- The job: hold the tops of a model buggy's two front shock absorbers above the front gearbox.
- Datum: centreline and differential axis; sizes are (sideways, up) in mm.
- It bolts to the front of the gearbox's flat flange with M3 screws at (±24, 27), (±19, 16) and (7.5, 30.5).
- The gearbox's drum stands out ahead of the flange, through the tower's plane: it reaches 13.4 to each side and 25.3 up. Its bearing bosses reach (±17, 10.1).
- Shocks: each on an M3 screw at (±28, 63.6), with its ball 16.8 mm ahead of the flange.
- The drive shafts hang parallel to the suspension arms, and strike the rims of their cups at about 20° below level.
- Each shock pushes with about 400 N in a landing from 0.5 m, upward and up to 35° inward. The tower must outlast the suspension arm, which may stand 2.3 times that load.
- The body shell's nose passes through the middle. Its lower edges are at (±17, 33.5), and it rises between them.
- Stones and mud; 3,000 a year.

The shocks stand wide and high while the shell needs the middle, so the tower becomes two horns on a low crossbar. The crossbar slopes down at its ends to clear the shell's edges.

I mill it from 4 mm 7075-T6 plate, then tumble and anodise it. A laser would leave fine cracks along the edges of this alloy. The ball sits 14.8 mm ahead of the plate's middle, so the 330 N upward part of the load bends each horn backward with about 4,900 N·mm. A horn is 15 mm wide at its root. There this bending gives about 120 MPa, and the inward push adds about 50 MPa.

At 2.3 times the load that becomes about 390 MPa. 6061 would yield at 275 MPa, before the arm breaks; 7075 holds to about 500 MPa.

Each horn has only one shock hole. A second, 3 mm further out and 8 mm lower, would give the driver another setting, but it doesn't work: from there the 105 mm shock lets the arm hang about 25° down instead of 12°, and the drive shaft strikes its cup at 20°. The corners are rounded, so that no crack starts in them.

The model, in OpenSCAD:

```openscad
// Front tower.

$fn = 96;

SIDES = [1, -1];
CLEAR = 3.2;
FLOOR = 38;
PLATE = 3;
DECK = FLOOR + PLATE;
KICK = 10;
FRONT_ON_NOSE = 42;
DRIVE_H = 26;
BRACE_Y = 7.5;
BRACE_Z = 30.5;
TOWER_T = 4;
// the suspension arm's length and hinge, and the flange's outer screws
ARM = 84;
PIN_Y = 24;
PIN_Z = -18;
LINK_Z = 27;
TOWER_SCREW = [19, 16];
SHOCK_ON_ARM = 54;
SHOCK_L = 105;
SHOCK_TOP_Y = 28;
TOWER = [[14.5, 26], [14.5, 11], [28, 11], [33, 30], [38, 62], [35, 73], [24, 72], [18, 31], [10.5, 34.5]];
TYRE_R = 56.5;

FRONT_Z = DECK + FRONT_ON_NOSE * sin(KICK) + DRIVE_H * cos(KICK);
DROOP = asin((FRONT_Z - TYRE_R) / cos(KICK) / ARM);
SHOCK_FOOT = [PIN_Y + SHOCK_ON_ARM * cos(DROOP), PIN_Z - SHOCK_ON_ARM * sin(DROOP)];
SHOCK_TOP = [SHOCK_TOP_Y, SHOCK_FOOT[1] + sqrt(pow(SHOCK_L, 2) - pow(SHOCK_FOOT[0] - SHOCK_TOP_Y, 2))];

eps = 0.1;

// Completes an outline that is symmetric about its second axis.
function both_sides(points) =
    concat(points, [for (i = [len(points) - 1 : -1 : 0]) [-points[i][0], points[i][1]]]);

function unit(v) = v / norm(v);

// The arc of radius r that rounds corner b between its neighbours a and c.
function fillet(a, b, c, r) =
    let (
        u = unit(a - b),
        v = unit(c - b),
        half = acos(u * v) / 2,
        centre = b + unit(u + v) * r / sin(half),
        start = b + u * r / tan(half) - centre,
        from = atan2(start[1], start[0]),
        sweep = sign(cross(b - a, c - b)) * (180 - 2 * half),
        steps = ceil($fn * abs(sweep) / 360)
    )
    [for (i = [0 : steps]) centre + r * [cos(from + sweep * i / steps), sin(from + sweep * i / steps)]];

module outline(points) {
    n = len(points);
    polygon([
        for (i = [0 : n - 1])
            each fillet(points[(i + n - 1) % n], points[i], points[(i + 1) % n],
                        points[i][1] > 54 ? 6 : 2.5)
    ]);
}

holes = [[PIN_Y, LINK_Z], TOWER_SCREW, [BRACE_Y, BRACE_Z], SHOCK_TOP];

module tower() {
    difference() {
        linear_extrude(TOWER_T)
            outline(both_sides(TOWER));
        for (p = holes, s = SIDES)
            translate([s * p[0], p[1], -eps])
                cylinder(d = CLEAR, h = TOWER_T + 2 * eps);
    }
}

tower();
```
